- Job: closes the flywheel chamber of a toy robot from below, and hangs the gearbox under it. 50,000 a year.
- Datum: spin axis, and gearbox roof as height 0.
- Gearbox: two flat pins, front and rear, 13 wide and 2.4 thick, top at 0, free from 17.6 to 22 off the axis. Each is split 1.4 left of centre with a 1.5 gap; the halves arrive from left and right.
- Flywheel: 50 across; rotor from 2.9 to 11.9 high. Its pinion and a crown wheel meet through the floor; the wheel rises to 2.0.
- Battery box above: a ring 53 inside and 55.6 outside ends at 13. Two 2.05 pins at 28.8 front and rear reach down to 10.5. Six floor tabs, 9 wide, have their top at 16.3: four at 16.5 either side, edges 26.4 to front and rear; two at the sides, edges at 28.8.
- Shell: four 5.6 posts at (±26.5, ±15.5), top at 9.4, carry the core.
- Load: 50 N sideways, 35 below datum.
- A child closes it by hand.

The base is a drum, a flange and two hangers in one ABS moulding. The drum's pocket is 53 across, which leaves 1.5 round the flywheel. Outside it is 55.6, to match the box's ring and still pass the shell's posts. The 52 mm square flange rests on those posts.

Each hanger has a pocket on either side of a 1.3 web, so each half pin slides in from its own side and lands on a 1.8 ledge. The side push tries to tear these ledges down, so two ribs carry each hanger up the drum.

Six latch arms, 1.2 thick, hook over the box's tabs. They bend 0.5 over 5.75 of length, a strain of 1.5 × 1.2 × 0.5/5.75² = 2.7%. That is high for ABS, but acceptable for a joint that is rarely opened. Two bored bosses take the locating pins, so the latches needn't locate. Windows under the catches and over the ledges let the mould part without slides.

The model, in CadQuery:

```python
"""Base. The spin axis is x = y = 0, and the gearbox roof lies at z = 35. The front looks toward -y, and left is +x."""

import math
import cadquery as cq

RIGHT, LEFT = -1, 1
SIDES = RIGHT, LEFT
DRAFT = 0.7  # degrees
WALL = 1.3  # wall thickness
BARB, CATCH_GAP = 0.5, 0.15  # depth of the catches, and the play under them
WHEEL_R = 7.5
AXLE_Z = WHEEL_R
CASE_TOP = 27.5
SPLIT_X = 1.4
RAIL_X, RAIL_Y, RAIL_T = 6.5, 22, 2.4  # the two flat pins on which the gearbox hangs
HANGER_Y, HANGER_T = 18, 1.8  # the base's pockets for them
BASE_Z = AXLE_Z + CASE_TOP
FLANGE_Z = 44.4
RIM_Z = 48
FLOOR_Z = 50
DECK_Z = FLOOR_Z + WALL
POCKET_R = 26.5
LATCH_X, LATCH_Y, LATCH_SIDE, LATCH_W, LATCH_T = 16.5, 26.5, 28.9, 4.5, 1.2
DOWEL_Y = 28.8  # bores for the battery box's locating pins, front and rear


def pad(xs, ys, zs, draft=DRAFT):
    """A block or pocket that has its full size at the first height."""
    height = zs[1] - zs[0]
    plane = cq.Plane((sum(xs) / 2, sum(ys) / 2, zs[0]), (1, 0, 0), (0, 0, height))
    return cq.Workplane(plane).rect(abs(xs[1] - xs[0]), abs(ys[1] - ys[0])).extrude(abs(height), taper=draft)


def post(at, diameter, zs, draft=DRAFT):
    """A round boss or hole that has its full size at the first height."""
    height = abs(zs[1] - zs[0])
    start, direction = cq.Vector(*at, zs[0]), cq.Vector(0, 0, zs[1] - zs[0])
    if draft:
        tip = diameter / 2 - height * math.tan(math.radians(draft))
        solid = cq.Solid.makeCone(diameter / 2, tip, height, start, direction)
    else:
        solid = cq.Solid.makeCylinder(diameter / 2, height, start, direction)
    return cq.Workplane(obj=solid)


def bore(body, at, diameter, zs, lead=0.25):
    """A straight hole with a lead-in at its mouth."""
    mouth = zs[0], zs[0] + math.copysign(lead, zs[1] - zs[0])
    return body.cut(post(at, diameter, zs, 0)).cut(post(at, diameter + 2 * lead, mouth, 45))


def prism(axis, span, points):
    """A side profile, given as (y, z) or (x, z), drawn along the x or the y axis."""
    length = span[1] - span[0]
    if axis == "x":
        return cq.Workplane("YZ", origin=(span[0], 0, 0)).polyline(points).close().extrude(length)
    return cq.Workplane("XZ", origin=(0, span[0], 0)).polyline(points).close().extrude(-length)


def barb(axis, span, face, reach, catch, tip):
    """A catch that stands out from a face by reach at the height catch, and runs out toward tip."""
    root = face - math.copysign(0.4, reach)
    return prism(axis, span, [(root, catch), (face + reach, catch), (face + reach, catch + (tip - catch) / 5), (root, tip)])


def about(middle, width):
    """The two ends of a centred span."""
    return middle - width / 2, middle + width / 2


def latch_places():
    """The six latches between base and battery box: a place, whose +y looks outward, and the arm's distance along it."""
    up = cq.Vector(0, 0, 1)
    ends = [(cq.Location(cq.Vector(x, 0, 0), up, turn), LATCH_Y) for x in (-LATCH_X, LATCH_X) for turn in (0, 180)]
    return ends + [(cq.Location(cq.Vector(0, 0, 0), up, turn), LATCH_SIDE) for turn in (90, -90)]


def latch_window(reach):
    """Sizes of the opening under a latch's catch; it runs out up the arm."""
    return about(0, LATCH_W + 0.3), (reach - 1, reach + 0.2), (FLANGE_Z, DECK_Z + CATCH_GAP)


def hanger_pockets():
    """Plan sizes of the four pockets for the gearbox's pins: one on each side of a web at the split, in front and behind."""
    return [((SPLIT_X + side * WALL / 2, side * (RAIL_X + 0.3)), (way * (HANGER_Y - 0.3), way * (RAIL_Y + 0.1))) for side in SIDES for way in SIDES]


flange_top, ledge, outer = FLANGE_Z + WALL, BASE_Z - RAIL_T, RAIL_Y + HANGER_T

drum_d = 2 * (POCKET_R + WALL)
base = post((0, 0), drum_d, (FLANGE_Z, RIM_Z)).union(post((0, 0), drum_d, (FLANGE_Z, BASE_Z)))
base = base.faces("<Z").edges().fillet(1.8)
base = base.union(pad((-26, 26), (-26, 26), (FLANGE_Z, flange_top), draft=0).edges("|Z").fillet(2))

for place, reach in latch_places():
    latch = (
        pad(about(0, 9), (24, reach + LATCH_T), (FLANGE_Z, flange_top), draft=0)
        .union(pad(about(0, 9), (reach, reach + LATCH_T), (flange_top, DECK_Z + 1.8)))
        .union(barb("x", about(0, LATCH_W), reach, -BARB - 0.1, DECK_Z + CATCH_GAP, DECK_Z + 1.8))
    )
    window = pad(*latch_window(reach))
    base = base.union(cq.Workplane(obj=latch.val().moved(place)))
    base = base.cut(cq.Workplane(obj=window.val().moved(place)))

for way in SIDES:
    base = base.union(post((0, way * DOWEL_Y), 4.4, (FLANGE_Z, RIM_Z)))
    base = bore(base, (0, way * DOWEL_Y), 2.1, (RIM_Z, FLANGE_Z))
    base = base.union(pad(about(0, 2 * RAIL_X), (way * HANGER_Y, way * outer), (BASE_Z, ledge - HANGER_T)))  # hanger
    brace = [(outer - 0.5, ledge - HANGER_T), (outer + 3.9, BASE_Z + 0.2), (DOWEL_Y + 0.6, BASE_Z + 4), (DOWEL_Y + 0.8, FLANGE_Z), (outer - 0.5, FLANGE_Z)]
    for side in SIDES:  # two ribs carry it up the drum
        rib = prism("x", about(0, 2 * RAIL_X), [(way * y, z) for y, z in brace]).intersect(
            pad(about(side * (RAIL_X - 1.5), 1.9), (way * HANGER_Y, way * (DOWEL_Y + 2)), (FLANGE_Z, ledge - HANGER_T))
        )
        base = base.union(rib)

pocket = post((0, 0), 2 * POCKET_R, (RIM_Z, BASE_Z + WALL)).faces("<Z").edges().fillet(0.6)
base = base.cut(pocket)

opening = cq.Sketch().circle(15).rect(17, 28).clean()
base = base.cut(cq.Workplane("XY", origin=(0, 0, BASE_Z)).placeSketch(opening).extrude(WALL))

for xs, ys in hanger_pockets():
    mouth = math.copysign(RAIL_X, xs[1])
    base = base.cut(pad(xs, ys, (BASE_Z + WALL, ledge)))
    base = base.cut(prism("y", (ys[0], math.copysign(RAIL_Y, ys[1])), [(0.9 * mouth, ledge), (mouth, ledge - 0.4), (mouth, ledge)]))  # lead-in

result = base
```
